A worm gearmotor hangs on a wheel axle by its hollow shaft. Something must stop its case from turning. Measure from the axle's centre, in the upright plane across the axle.

- Gearmotor: a flat face 96 mm wide, with M6 threads on a 75 mm circle, at both sides of the axle and below it.
- Frame: a 38.1 mm square tube runs along the robot, its side face parallel to the gearmotor's. It spans 33.3 to 71.4 mm above the axle, and has M5 threads 85 and 115 mm ahead of it, 52.35 mm up. The welded frame may be 0.8 mm out.
- Pillow block: it hangs under this tube and carries the axle. Its foot is flush with the tube's side face and reaches down to 19.3 mm above the axle. Its housing, round the axle, stands 8 mm back from that face.
- The gearmotor can be set along the axle to suit the part.
- The 19.05 mm axle passes through.
- Peak torque 70 N m, in both directions. 40 are needed a year.

Gearmotor face and tube face are parallel, so a flat plate between them does the job without a bend. It is laser cut from 6.35 mm S235, tumbled and powder coated.

The frame screws lie on average 100 ahead of the axle and 52 above it, a lever of 113 mm. The peak torque puts 70 / 0.113 = 620 N on the pair, which is little for two M5 screws. Their holes are 6.6 mm, so the plate can follow a frame that is 0.8 out.

The gearmotor's three threads all lie lower than the frame tube and the pillow block's foot, and the 6 mm heads of their cap screws stay 2 mm clear of its housing. The axle passes through a 40 mm hole. The plate covers the gearmotor's face and narrows to an arm that lies along the tube, with its lower edge cut on a slant to save weight.

The model, in CadQuery:

```python
"""Torque plate, drawn lying flat: the origin is the axle's centre, x points to the robot's rear and y up."""

import cadquery as cq

SLAB = 6.35
TUBE = 38.1
CLEAR = {3: 3.4, 4: 4.5, 5: 5.5, 6: 6.6, 8: 9, 10: 11}
FRAME_HOLE = 6.6
FLOOR_WHEEL_D = 200
AXLE_D, AXLE_Y, AXLE_Z = 19.05, 190, FLOOR_WHEEL_D / 2
PILLOW = dict(h=33.3)  # UCP204-12
FRAME_LOW = AXLE_Z + PILLOW["h"]
FRAME_Z, FRAME_TOP = FRAME_LOW + TUBE / 2, FRAME_LOW + TUBE
GEARBOX = dict(side=96, pcd=75)
TORQUE_BOLTS = (75, 105)

r, top = GEARBOX["side"] / 2, FRAME_TOP - AXLE_Z
front = TORQUE_BOLTS[0] - AXLE_Y - 14
bolt_r = GEARBOX["pcd"] / 2

plate = (
    cq.Workplane("XY")
    .polyline([(r, -r), (r, top), (front, top), (front, PILLOW["h"]), (-r, -r)])
    .close()
    .extrude(SLAB)
)
plate = plate.edges("|Z").edges(">Y or <X").fillet(5)
plate = plate.edges("|Z").edges("<Y").fillet(10)

top_face = cq.Workplane("XY", origin=(0, 0, SLAB))
plate = (
    plate.copyWorkplane(top_face)
    .hole(AXLE_D + 21)
    .copyWorkplane(top_face)
    .pushPoints([(y - AXLE_Y, FRAME_Z - AXLE_Z) for y in TORQUE_BOLTS])
    .hole(FRAME_HOLE)
    .copyWorkplane(top_face)
    .pushPoints([(bolt_r, 0), (-bolt_r, 0), (0, -bolt_r)])
    .hole(CLEAR[6])
)

result = plate
```
